The electrics of a surgical microscope stand on a round turntable. This cover encloses their left front. Datum: the turntable's axis and the floor; y to the rear, x to the right.

- Turntable: radius 321.5, z from 144 to 159, with M4 threads in its rim at z = 151, at 160°, 180° and 225° from +x.
- Top: rests on foam at z = 397 and meets a neighbouring cover flush at x = 0, upper face z = 400.
- Rear: meets a hood of radius 325 at y = 128.
- Front: closes against a tower, x = ±97.5, whose back is at y = −129.
- Cooling air: at least 40 cm² of openings, too narrow for a finger.
- Mains voltage inside; spills and disinfectant outside; people lean on it.
- 100 a year, over ten years.

Mains parts inside call for a V-0 grade, and leaning people for a tough one: PC-ABS, 3 mm thick, moulded and painted. A thousand pieces over the years must carry the mould, so the shape has to keep it simple.

The air comes in through 22 slots, 5.5 × 43 mm, about 50 cm² in all. Straight into a round wall, they would need slides. Instead the cover leaves its mould on a slant, 25° forward of sideways and 35° upward. The wall then turns no more than about 48° away from that line on either side, and the slots' sides follow it, widening inward.

That slant has a price: the slots fall 2 to 3 mm inward through the wall, so on their own they lead liquid that runs down the cover in to the mains parts. A self-adhesive rubber drip strip, 5 × 5 mm and 335 mm long, therefore goes on outside after painting, with its underside at z = 210 and its ends 10 mm past the end slots. A lip along its outer edge hangs 2 mm lower, so that drops fall off there and don't creep back to the wall. A moulded rib can't do this: its underside would have to follow the mould's slant, and lead them back. The slots themselves are wiped, never sprayed.

The outer radius of 325 leaves 0.5 mm round the turntable, and a 22 mm radius leads into the top. The cut-out stays 1 mm clear of the tower. Left open, that gap lets a spill on the top run down to the turntable and the mains parts, so a bead of silicone closes it along the whole cut-out of the top. The silicone is a neutral-curing one, as the acid from other kinds can craze PC-ABS. The same gap goes on down the wall beside the tower, where a spill runs off the top, so the bead goes on down to the turntable too. It is cut for service and then renewed. Three 4.5 mm holes for the rim screws are drilled in a jig afterwards.

The part in CadQuery (millimetres):

```python
"""Left drum cover."""

import math
import cadquery as cq


def polar(r, angle):
    return r * math.cos(math.radians(angle)), r * math.sin(math.radians(angle))


CLEAR = {2: 2.4, 2.5: 2.9, 3: 3.4, 4: 4.5, 5: 5.5, 6: 6.6, 8: 9, 10: 11}
TOWER_HALF = 97.5
TOWER_BACK = -129
DRUM_R = 325
DRUM_Z = 142
DRUM_TOP = 400
DRUM_EDGE = 22
DRUM_WALL = 3
HOOD_Y = 128
VENTS, VENT_FIRST, VENT_STEP, VENT_W, VENT_R, VENT_Z = 22, -69.5, 2.6, 5.5, 2.5, (165, 208)  # a rubber drip strip is stuck on above them, from z = 210
COVER_PULL = (-25, 35)
COVER_SCREWS = (-45, 0, 20)
COVER_SCREW_Z = 151


def drum(inset):
    return (
        cq.Workplane("XY", origin=(0, 0, DRUM_Z))
        .circle(DRUM_R - inset)
        .extrude(DRUM_TOP - inset - DRUM_Z)
        .faces(">Z")
        .edges()
        .fillet(DRUM_EDGE - inset)
    )


def cover_opening(angle, width, z0, z1, r, leaves=COVER_PULL):
    """A moulded opening in the drum's wall: its sides follow the pull, and widen inward."""
    bearing, rise = leaves
    pull_x, pull_y = polar(1, bearing - angle)
    pull_z = math.tan(math.radians(rise))
    sag = width ** 2 / 8 / DRUM_R
    rims = []
    for depth in (-1, DRUM_WALL + sag + 1):
        wider, back = 0.06 * depth, depth / pull_x
        rim = cq.Sketch().rect(width + 2 * wider, z1 - z0 + 2 * wider).vertices().fillet(r + wider).reset()
        rims.append(rim.moved(cq.Location(cq.Vector(-pull_y * back, (z0 + z1) / 2 - pull_z * back, DRUM_R - depth))))
    return cq.Workplane("YZ").placeSketch(*rims).loft(ruled=True).rotate((0, 0, 0), (0, 0, 1), angle)


def side_cover():
    """The right half of the drum in front of the hood."""
    edge, back = TOWER_HALF + 1, TOWER_BACK + 1  # a bead of silicone closes this gap to the tower
    extent = (
        cq.Workplane("XY")
        .polyline([
            (0.15, HOOD_Y - 0.3),
            (0.15, back),
            (edge, back),
            (edge, -DRUM_R),
            (DRUM_R + 1, -DRUM_R),
            (DRUM_R + 1, HOOD_Y - 0.3),
        ])
        .close()
        .extrude(DRUM_TOP)
    )
    bevel = (
        cq.Workplane("YZ")
        .polyline([(back, DRUM_TOP), (back, DRUM_TOP - 15), (back + 10, DRUM_TOP - 15)])
        .close()
        .extrude(edge)
    )
    cover = drum(0).cut(drum(DRUM_WALL)).intersect(extent).cut(bevel)
    for k in range(VENTS):
        cover = cover.cut(cover_opening(VENT_FIRST + k * VENT_STEP, VENT_W, *VENT_Z, r=VENT_R))
    return cover


cover = side_cover().mirror("YZ")
for angle in COVER_SCREWS:
    out = 180 - angle
    face = cq.Plane(origin=(*polar(DRUM_R + 1, out), COVER_SCREW_Z), normal=(*polar(1, out), 0))
    cover = cover.cut(cq.Workplane(face).circle(CLEAR[4] / 2).extrude(-6))

result = cover
```
